This shaft drives the two scoop chains of a digging robot from one gearmotor. Distances are from the midplane between the chains, plus to the right.

- Bearings 15 x 32 x 9, inner faces at ±184.4. The left rail is closed at -225.
- Sprockets, bore 15 with a 5 mm keyway, from ±146.1 to ±168.1, teeth at ±164.5. Spacers fill the gap to the bearings. The sprockets must not move inward, and their keyways must line up so that the chains stay in phase.
- Gearmotor with a hollow shaft, bore 14, keyway 5, from 239.6 to 311.6, kept on by a washer and an M6 screw. It should not be clamped hard.

Torque is 26 N m, at worst 52. The chains then pull 1.3 kN together. The gearmotor's arm loads the shaft with 580 N at 243, square to the chains' pull. One a year, in dust.

The 14 mm end inside the gearmotor is the thinnest place. With its keyway, 52 N m gives 52,000 / 474 = 110 MPa in shear. The 15 mm length is weakest at the right sprocket's keyway, where arm and chains together bend it with 33 N m: 33,000 / 259 = 127 MPa, with 88 MPa of shear. C45 carries both, so I turn the shaft from it and grind the 15 mm length for the bearings.

It runs from -195.4, 2 mm past the left bearing, to 311.8. The journal is 13.96 mm in diameter and 0.2 mm longer than the gearmotor's bore, so the end washer keeps the motor on without clamping it. The M6 thread is 16 mm deep.

Grooves of 14.3 mm just inside the sprockets take circlips that stop them moving inward. A shoulder there would need thicker bar. The two 20 mm sprocket keyways are milled on the same side, which sets the phase. A 32 mm keyway drives the journal.

The model, in FreeCAD:

```python
"""Head shaft."""

import FreeCAD as App
import Part
from FreeCAD import Vector

TUBE = 50.8
WALL = 3.2
PITCH = {3: 0.5, 4: 0.7, 5: 0.8, 6: 1, 8: 1.25, 12: 1.75}
LEAD_IN = 0.5
TOOTH_W = 7.2
SLIP = 0.04
BLOCK_PLAY = 0.2
GEAR_W = 60
LADDER_BORE = 14
GEAR_KEY_L = 32
TORQUE_T = 6
ANCHOR_GAP = 11
QUILL_L = GEAR_W + 2 * TORQUE_T
JOURNAL_L = QUILL_L + 0.2
RAIL_IN = 177.8
RAIL_OUT = RAIL_IN + TUBE
CHAIN_X = 164.5
SPROCKET_L = 22
LADDER_GEAR_X = RAIL_OUT + ANCHOR_GAP + QUILL_L / 2
SHAFT_D = 15
BEARING_W = 9
SHAFT_PAST = 2
FELT_T = 3
LADDER_BEARING_X = RAIL_IN + WALL + 2 * BLOCK_PLAY + FELT_T
GROOVE_D = 14.3
GROOVE_W = 1.1
CIRCLIP_X = CHAIN_X + TOOTH_W / 2 - SPROCKET_L
SPROCKET_KEY_L = 20
SPROCKET_KEY_X = CHAIN_X + TOOTH_W / 2 - SPROCKET_L / 2
DOWN = Vector(0, 0, -1)


def outline(*corners):
    points = [Vector(x, 0, z) for x, z in corners]
    return Part.Face(Part.makePolygon(points + points[:1]))


def tapped(d, depth, top):
    """A blind thread down from Z = top, drilled three pitches deeper."""
    thread = Part.makeCylinder(d / 2, depth, Vector(0, 0, top), DOWN)
    drill = Part.makeCylinder(round(d - PITCH[d], 1) / 2, depth + 3 * PITCH[d], Vector(0, 0, top), DOWN)
    return thread.fuse(drill)


def keyway(width, floor, start, end):
    """The sketch of a round-ended keyway along Z, with its floor at X = floor."""
    r = width / 2
    low, high = min(start, end), max(start, end)
    a, b = Vector(floor, -r, low + r), Vector(floor, -r, high - r)
    c, d = Vector(floor, r, high - r), Vector(floor, r, low + r)
    return Part.Face(Part.Wire([
        Part.LineSegment(a, b).toShape(),
        Part.Arc(b, Vector(floor, 0, high), c).toShape(),
        Part.LineSegment(c, d).toShape(),
        Part.Arc(d, Vector(floor, 0, low), a).toShape(),
    ]))


def make_shaft(bearing_x, gear_x):
    """Ground bar between two bearings, with a journal for a gearmotor."""
    r, end, c = SHAFT_D / 2, bearing_x + BEARING_W + SHAFT_PAST, LEAD_IN
    journal, shoulder, tip = (LADDER_BORE - SLIP) / 2, gear_x - QUILL_L / 2, gear_x - QUILL_L / 2 + JOURNAL_L
    profile = outline((0, -end), (r - c, -end), (r, c - end), (r, shoulder), (journal, shoulder), (journal, tip - c), (journal - c, tip), (0, tip))
    bar = profile.revolve(Vector(0, 0, 0), Vector(0, 0, 1), 360)
    bar = bar.cut(keyway(5, LADDER_BORE / 2 - 3, shoulder + 4, shoulder + 4 + GEAR_KEY_L).extrude(Vector(5, 0, 0)))
    return bar.cut(tapped(6, 16, tip))


shaft = make_shaft(LADDER_BEARING_X, LADDER_GEAR_X)
for side in (-1, 1):
    key = keyway(5, SHAFT_D / 2 - 3, side * (SPROCKET_KEY_X - SPROCKET_KEY_L / 2), side * (SPROCKET_KEY_X + SPROCKET_KEY_L / 2))
    shaft = shaft.cut(key.extrude(Vector(5, 0, 0)))

# grooves for the circlips that the sprockets stop on
for z in (-CIRCLIP_X, CIRCLIP_X - GROOVE_W):
    groove = Part.makeCylinder(SHAFT_D / 2 + 1, GROOVE_W, Vector(0, 0, z))
    groove = groove.cut(Part.makeCylinder(GROOVE_D / 2, GROOVE_W, Vector(0, 0, z)))
    shaft = shaft.cut(groove)

result = shaft.removeSplitter()
Part.show(result)
```
